Please design the cross member at the root of an A-shaped swing arm. It keeps the two hinge plates parallel and passes the arm's forces into them.

The hinge plates are 10 mm thick and 70 mm wide, with inner faces 850 mm apart. Your axis lies 165 mm from the hinge axis. Two 50 mm square legs butt against the far side, centred 385 mm from the middle, and run together toward the arm's tip.

A sideways load of 1.1 kN at the tip, 900 mm from the hinge, becomes a push and pull of 1.15 kN on the two plates. It may also bring 182 N m of bending into one end. The gantry's columns stand behind, their front faces 65 mm from the hinge axis. Painted, indoors, one per machine.

If one hinge plate is pushed up and the other down, this member twists, so it should be a closed section. A 50 × 50 × 3 tube in S235 matches the legs' 50 mm faces and leaves 10 mm of each 70 mm plate free above and below for the weld.

The loads are light for it. The 182 N m at one end gives about 23 MPa on a section modulus of 7.8 cm³. The push and pull act only 45 mm from the legs and add 52 N m.

It is sawn square to 850 mm, so its ends butt against the plates and set their spacing. Both ends are then sealed by welding; a 6.5 mm vent in the middle of the underside lets the hot air out.

CAD program (FreeCAD, mm):

```python
"""Arm tie. The origin is the middle of one end face; x runs along the tube, y toward the arm's tip, and z to its upper side."""

import FreeCAD as App
import Part
from FreeCAD import Vector

T50 = (50, 50, 3, 6)  # w, h, wall, r
ARM_CHEEK_Y = 430
ARM_CHEEK_T = 10
ARM_TIE_LENGTH = 2 * (ARM_CHEEK_Y - ARM_CHEEK_T / 2)


def rounded_bar(length, w, h, r):
    """A bar along x, with its long edges rounded."""
    bar = Part.makeBox(length, w, h, Vector(0, -w / 2, -h / 2))
    return bar.makeFillet(r, [e for e in bar.Edges if e.BoundBox.XLength > length / 2])


def sawn(section, length):
    """A length of square or rectangular tube along x."""
    w, h, wall, r = section
    outside = rounded_bar(length, w, h, r)
    inside = rounded_bar(length, w - 2 * wall, h - 2 * wall, r - wall)
    return outside.cut(inside)


w, h, wall, r = T50
holes = [(ARM_TIE_LENGTH / 2, 0, 6.5)]

part = sawn(T50, ARM_TIE_LENGTH)
for x, y, d in holes:
    depth = 2 * wall + 4
    part = part.cut(Part.makeCylinder(d / 2, depth, Vector(x, y, -h / 2 - depth / 2)))

result = part
Part.show(result)
```
